A delivery robot's drive wheel and front castor share their load through a rocking arm. Design that arm; 48 a year, for left and right. Positions are from the axle centre.

- Gearbox on the inner face: pilot 50 × 3, four M5 on a 70 circle. It is centred by its shaft, not by the arm.
- Bearing housing on the outer face, 26 outboard of the gearbox face: pilot 50 × 10, same screws.
- Pivot 85 ahead, 10 below: two flanged bushes, 23 outside.
- Castor shoe: top face 33 above, two M6 screws 147 and 193 ahead, 13 outboard of the gearbox face.
- Castor: it swivels freely about a pin 170 ahead and 36 outboard of the gearbox face. Its wheel, 75 × 22, trails by 25 and stands on the floor, 75 below.
- Damper: M6 shoulder screw on the inner face, 48 behind, 23 below.
- Rubber stops: tips 60 above, 100 either side of the pivot, to end the swing at 5°.
- A base plate lies 47 below.
- Castor load at a sill crossed straight: 600 N, up to 195 ahead and 36 outboard of the gearbox face.

All the arm's joints lie on or between its faces, so it is a flat 26 mm plate, milled from 6061. Outline, pilot bore and bush seat are cut in one set-up, which keeps axle and pivot parallel.

Left and right would differ only in which face is inside. I therefore make both faces alike: the 50 bore is relieved to 50.5 for 3.5 mm at each end, and the damper's thread goes through. The relief frees the gearbox's pilot, while the housing's longer pilot reaches the true bore.

The top edge is 51 above the axle. That leaves 9 mm to the stops at 100 mm, or 5°. The underside rises toward the heel, which still clears the base plate by about 2.5 mm at full swing.

The nose is 18 deep. At its root, 63 mm from the load, 600 N gives 37,800 / (26 × 18² / 6) = 27 MPa in bending. The load also stands 23 mm outboard of the arm's middle, and that twist of 13.8 Nm adds about 7 MPa of shear. A 10 mm radius eases that corner, and two round windows save weight.

The part in CadQuery (millimetres):

```python
"""Swing arm, lying on one face. The origin is on the axle; -x is ahead and y is up."""

from math import sqrt
import cadquery as cq


def both(x, y):
    return [(x, y), (-x, y)]


def four(x, y):
    return both(x, y) + both(x, -y)


CLEAR = {3: 3.4, 4: 4.5, 5: 5.5, 6: 6.6, 8: 9.0}
CASTOR_Y = 170
CASTOR_H = 100
CASTOR_HOLE = 23
WHEEL_D = 150
AXLE_Z = WHEEL_D / 2
GEAR_PILOT = 50
GEAR_PCD = 70
GEAR_HOLES = four(GEAR_PCD / 2 / sqrt(2), GEAR_PCD / 2 / sqrt(2))
PILOT_RELIEF, PILOT_RELIEF_DEPTH = 50.5, 3.5  # the gearbox is centred by its shaft in the axle, so the two sets of bearings are in line
ARM_T = 26
ARM_PIVOT = 85
PIVOT_Z = 65
PIVOT = (-ARM_PIVOT, PIVOT_Z - AXLE_Z)
SHOE, SHOE_T = (72, 64), 8
ARM_NOSE, ARM_THROAT, ARM_KEEL, ARM_HEEL, ARM_TAIL, ARM_TOP = -CASTOR_Y - SHOE[1] / 2, -132, (-94, -38), (60, -32), 42, 51  # from the axle
ARM_SOLE = CASTOR_H + SHOE_T - AXLE_Z
ARM_WINDOWS, ARM_FILLET, SEAT_LEAD = [(36, (-58, 24)), (20, (-106, 30))], 10, 0.4
NOSE_SCREWS, NOSE_TAP = (-CASTOR_Y - CASTOR_HOLE, -CASTOR_Y + CASTOR_HOLE), ARM_TOP - ARM_SOLE
BUSH_D = 23
DAMPER_FOOT = (48, 52)
ARM_DAMPER = (DAMPER_FOOT[0], DAMPER_FOOT[1] - AXLE_Z)


def rod(d, z0, z1, at=((0, 0),)):
    return cq.Workplane("XY", origin=(0, 0, z0)).pushPoints(at).circle(d / 2).extrude(z1 - z0)


def arm_blank():
    """Both faces are alike, so one arm serves both sides."""
    return (
        cq.Workplane("XY")
        .polyline([(ARM_NOSE, ARM_SOLE), (ARM_THROAT, ARM_SOLE), ARM_KEEL, ARM_HEEL, (ARM_TAIL, ARM_TOP), (ARM_NOSE, ARM_TOP)])
        .close()
        .extrude(ARM_T)
        .edges("|Z")
        .filter(lambda e: ARM_THROAT - 1 < e.Center().x < ARM_KEEL[0] + 1)
        .fillet(ARM_FILLET)
        .edges("|Z")
        .filter(lambda e: not ARM_NOSE + 1 < e.Center().x < ARM_TAIL - 1)
        .fillet(3)
    )


arm = (
    arm_blank()
    .cut(rod(GEAR_PILOT, 0, ARM_T))
    .cut(rod(PILOT_RELIEF, 0, PILOT_RELIEF_DEPTH))
    .cut(rod(PILOT_RELIEF, ARM_T - PILOT_RELIEF_DEPTH, ARM_T))
    .cut(rod(BUSH_D, 0, ARM_T, [PIVOT]))
)
for d, centre in ARM_WINDOWS:
    arm = arm.cut(rod(d, 0, ARM_T, [centre]))
arm = arm.cut(rod(CLEAR[5], 0, ARM_T, GEAR_HOLES)).cut(rod(6, 0, ARM_T, [ARM_DAMPER]))

nose_holes = (
    cq.Workplane("XZ", origin=(0, ARM_SOLE, 0))
    .pushPoints([(x, ARM_T / 2) for x in NOSE_SCREWS])
    .circle(6 / 2)
    .extrude(-NOSE_TAP)
)
arm = arm.cut(nose_holes)

arm = (
    arm.faces("<Z or >Z")
    .edges("%CIRCLE")
    .filter(lambda e: round(2 * e.radius(), 2) in (PILOT_RELIEF, BUSH_D))
    .chamfer(SEAT_LEAD)
)

result = arm
```
